Design the shaft that turns the chuck in a hand-fed drill press: 4 N m, up to 2,600 rpm, 700 N of thrust upward.

All heights are from the chuck's back face. The chuck has a B16 socket (DIN 238). Two 6201 bearings, 12 mm bore, sit with their outer faces at 12.5 and 158.5 mm; the lower one takes the thrust on its inner ring, 18.4 mm across. The skirt round the lower bearing ends at 5 mm and is 32.8 mm inside. The drive comes from a sleeve with a 12 mm hole and four keys 2.9 mm wide that reach in to 4.6 mm from the axis. The keys lie between 167 and 194 mm, and the shaft moves 50 mm down. A cover sits at 245 mm.

Owners knock the chuck off with wedges, and the bearings mustn't feel it. Runout at the taper: 0.05 mm. 5,000 a year.

Thrust, torque and runout meet in one shaft, so I turn it in one piece from C45, harden the nose, and grind taper and both bearing seats in one holding. That holding is between centres, which would find no seat in flat ends, so each end has a 60° centre hole with a 2.5 mm pilot, 5.3 mm wide at the mouth and 5.5 mm deep.

The taper is 15.733 mm at the chuck's back, 1:20 and 24 mm long. Above it stands a 21.6 mm collar from 4 to 9 mm. It leaves a 4 mm gap for the wedges and shows 1 mm below the skirt, so their force stays between chuck and shaft. A smaller 17.6 mm step carries the thrust into the lower bearing's inner ring and stays clear of its shield.

Both seats are 12.01 mm, a light press fit. Between them the shaft is relieved to 11.8 mm, so the lower bearing, once pressed over the upper seat, slides freely down to its own and is pressed on there. A circlip's groove closes the upper end. Four 3 mm grooves take the keys and run out at the top, 241.5 mm up, which leaves 23 mm engaged at full stroke. At their 8.8 mm root, 4 N m makes 30 N/mm².

The part in CadQuery (millimetres):

```python
"""Spindle. Its origin is the gauge line of the taper."""

import cadquery as cq

TIGHT = 0.01  # bearing seats
QUILL_Z = 341
QUILL_LENGTH = 146
QUILL_BEARING = (12, 18.4, 32, 10)
B16_D, B16_LENGTH, B16_OVER, B16_SLOPE = 15.733, 24, 4, 0.05  # DIN 238
CHUCK_Z = 328.5
SPINDLE_TOP_Z, SPINDLE_COLLAR_D = 570, 17.6
WEDGE_COLLAR_D, WEDGE_COLLAR_H = 21.6, 5  # stands out of the quill's skirt, for the wedges that free the chuck
SHAFT_GROOVE_D, SHAFT_GROOVE_W = 11.5, 1.1  # for DIN 471 12 x 1
SPLINE_D, SPLINE_W, SPLINE_ROOT, SPLINES = 11.8, 3, 4.4, 4
CENTRE_D, CENTRE_PILOT_D, CENTRE_DEPTH = 5.3, 2.5, 5.5  # taper and bearing seats are ground between centres


def ring(inside, outside, height):
    return cq.Workplane("XY").circle(outside / 2).circle(inside / 2).extrude(height)


JOURNALS_H = (QUILL_Z - CHUCK_Z, QUILL_Z - CHUCK_Z + QUILL_LENGTH)  # the quill's ends, on the spindle
SPLINE_H = (JOURNALS_H[1] + 4.5, SPINDLE_TOP_Z - CHUCK_Z)


def spindle_nose():
    """The B16 taper (DIN 238), from its small end."""
    return [((B16_D + B16_SLOPE * h) / 2, h) for h in (0.6 - B16_LENGTH, B16_OVER)]


def spindle_collar():
    """From the face that bears on the lower bearing's inner ring down to the face for the wedges."""
    small, large, step = SPINDLE_COLLAR_D / 2, WEDGE_COLLAR_D / 2, B16_OVER + WEDGE_COLLAR_H
    return [(small, JOURNALS_H[0]), (small, step), (large, step), (large, B16_OVER)]


def spindle_shank():
    """From the top down to the circlip."""
    r, land, high, top = SPLINE_D / 2, QUILL_BEARING[0] / 2 - 0.02, JOURNALS_H[1], SPLINE_H[1]
    return [(r - 1.5, top), (r, top - 1.5), (r, high + 3), (land, high + 2.5), (land, high)]


def spindle_journals():
    """The upper and the lower seat of the 6201 bearings, each from above; the shaft is relieved between them."""
    journal, r, width, (low, high) = (QUILL_BEARING[0] + TIGHT) / 2, SPLINE_D / 2, QUILL_BEARING[3], JOURNALS_H
    return [(journal, high), (journal, high - width), (r, high - width - 1)], [(r, low + width + 1), (journal, low + width), (journal, low)]


def centre_hole(end, way):
    """A 60 degree centre hole, from the drill's point out to the mouth; way (1 or -1) leads into the shaft."""
    mouth, pilot, root3 = CENTRE_D / 2, CENTRE_PILOT_D / 2, 3 ** 0.5
    depths = (0, CENTRE_DEPTH), (pilot, CENTRE_DEPTH - pilot / root3), (pilot, (mouth - pilot) * root3), (mouth, 0)
    return [(r, end + way * depth) for r, depth in depths]


nose, (upper, lower) = spindle_nose(), spindle_journals()
profile = [
    *centre_hole(SPLINE_H[1], -1),
    *spindle_shank(),
    *upper,
    *lower,
    *spindle_collar(),
    *reversed(nose),
    (nose[0][0] - 0.6, -B16_LENGTH),
    *reversed(centre_hole(-B16_LENGTH, 1)),
]
spindle = cq.Workplane("XZ").polyline(profile).close().revolve(360, (0, 0, 0), (0, 1, 0))

# A grinding relief at the collar, and the circlip's groove
for h in JOURNALS_H:
    spindle = spindle.cut(ring(SHAFT_GROOVE_D, SPINDLE_COLLAR_D, SHAFT_GROOVE_W).translate((0, 0, h)))

low, high = SPLINE_H[0], SPLINE_H[1] + 2
slot = (
    cq.Workplane("XZ", origin=(0, -SPLINE_ROOT, 0))
    .center(0, (low + high) / 2)
    .slot2D(high - low + SPLINE_W, SPLINE_W, 90)
    .extrude(3)
)
for k in range(SPLINES):
    spindle = spindle.cut(slot.rotate((0, 0, 0), (0, 0, 1), k * 360 / SPLINES))

result = spindle
```
